The outer casing of a multistage pump carries full delivery pressure and slides off forward for service. Measure rearward from the plane where the inlet socket's 48 mm collar seats.

- Inlet socket: 37.8 mm spigot, on the axis.
- Outlet, fill and drain sockets: 38, 23 and 16 mm spigots, all at 99 mm, shouldered 74 mm from the axis. The outlet points up; the others share one side, 45° above and 50° below horizontal.
- Rear cover: 144.6 mm shoulder, flange face at 141 mm. A 4 mm O-ring in that corner must be squeezed to about 3.1 mm.
- A V-band with 20° flanks pulls the casing toward a 158 mm bracket rim.
- Inside: screw heads 127 mm across from 33 mm, stages 135 mm across from 40 mm.
- 10 bar, pushing it off with π × 77.5² × 1 = 19 kN.
- Clean water to 60 °C, no rust. It is the pump's visible front.
- 20,000 a year.

Ten bar in a 148 mm cylinder is easy for thin sheet: with a 1.5 mm wall the hoop stress is 1 × 74 / 1.5 = 49 MPa. I draw the barrel from one blank of 304, so it has no long seam and takes a polish.

The nose is the harder part. A flat end in this sheet would see about 0.75 × 74² / 1.5² = 1,800 MPa, so it is domed, with a 42 mm radius into the side. Only the middle stays flat, to seat the inlet collar.

At the back the wall steps out from 148 to 158 mm at 20°, matching the band. The step gives the band its hold and stiffens the edge. Inside, it encloses the O-ring, and the short skirt beyond it stops on the cover, which sets the squeeze. This rim is the weak place, at an estimated 177 MPa, still to be tested.

The 145 mm bore centres on the cover with 0.2 mm radial play. All four holes are pierced after drawing, which would otherwise pull them out of shape.

The part in FreeCAD (millimetres):

```python
"""Barrel, nose down: z runs rearward from the seat of the inlet collar, and the outlet points to +Y.

Sizes named _X are measured from the inlet socket's front face, 31 mm ahead of that seat.
"""

import FreeCAD as App
import Part
from FreeCAD import Vector
from math import cos, radians, sin, tan

NOSE_X, BARREL_R, BARREL_T, NOSE_HOLE = 31, 74, 1.5, 38
OUTLET_X = 130
OUTLET_D = 38
FILL = dict(name="G3/8", d=16.66, pitch=1.337, boss=26, spigot=23, top=80, length=14, hexagon=24, angle=45)  # ISO 228
DRAIN = dict(name="M10 x 1.25", d=10, pitch=1.25, boss=19, spigot=16, top=84, length=12, hexagon=17, angle=-50)  # flush inside
CLAMP_X, RIM_X, RIM_R, SKIRT, FLANK = 174, 174, 79, 3.1, 20
COVER_T = 2
SLOPE = tan(radians(FLANK))
RIM_HALF = CLAMP_X - RIM_X + COVER_T + SKIRT


def rounded_line(points, radii):
    """The edges of an open polyline with a radius at each corner."""
    edges = []
    start = points[0]
    for before, p, after, r in zip(points, points[1:], points[2:], radii):
        u = (before - p).normalize()
        v = (after - p).normalize()
        half = (p - before).getAngle(after - p) / 2
        a = p + u * (r * tan(half))
        b = p + v * (r * tan(half))
        middle = p + (u + v).normalize() * (r / cos(half) - r)
        edges.append(Part.LineSegment(start, a).toShape())
        edges.append(Part.Arc(a, middle, b).toShape())
        start = b
    edges.append(Part.LineSegment(start, points[-1]).toShape())
    return edges


def sheet_section(points, radii, thickness):
    """The half section of a pressing: one face of the sheet, with a radius at each corner."""
    face = [Vector(x, 0, z) for x, z in points]
    along = [(b - a).normalize() for a, b in zip(face, face[1:])]
    normals = [Vector(-d.z, 0, d.x) for d in along]

    # the other face of the sheet, to the left of the first
    other = [face[0] + normals[0] * thickness]
    other_radii = []
    for i, r in enumerate(radii):
        m, n = normals[i], normals[i + 1]
        other.append(face[i + 1] + (m + n) * (thickness / (1 + m.dot(n))))
        left_turn = m.dot(along[i + 1]) > 0
        other_radii.append(r - thickness if left_turn else r + thickness)
    other.append(face[-1] + normals[-1] * thickness)

    edges = rounded_line(face, radii)
    edges.append(Part.LineSegment(face[-1], other[-1]).toShape())
    edges += rounded_line(other[::-1], other_radii[::-1])
    edges.append(Part.LineSegment(other[0], face[0]).toShape())
    return Part.Face(Part.Wire(edges))


def barrel_shell():
    """The rim steps out to a skirt, which stiffens it, encloses the O-ring and stops on the cover."""
    flank = [(r, CLAMP_X - RIM_HALF - NOSE_X + (r - RIM_R) * SLOPE) for r in (BARREL_R, RIM_R)]
    outside = [(NOSE_HOLE / 2, 0), (31, 0), (BARREL_R, 15), *flank, (RIM_R, RIM_X - COVER_T - NOSE_X)]
    section = sheet_section(outside, [36, 42, 2, 2 * BARREL_T], BARREL_T)
    return section.revolve(Vector(0, 0, 0), Vector(0, 0, 1), 360)


BARREL_PORTS = [(90, OUTLET_D + 0.1), *[(p["angle"], p["spigot"] + 0.1) for p in (FILL, DRAIN)]]

barrel = barrel_shell()
for angle, d in BARREL_PORTS:
    outward = Vector(cos(radians(angle)), sin(radians(angle)), 0)
    base = outward * (BARREL_R - 8) + Vector(0, 0, OUTLET_X - NOSE_X)
    barrel = barrel.cut(Part.makeCylinder(d / 2, 16, base, outward))

result = barrel
Part.show(result)
```
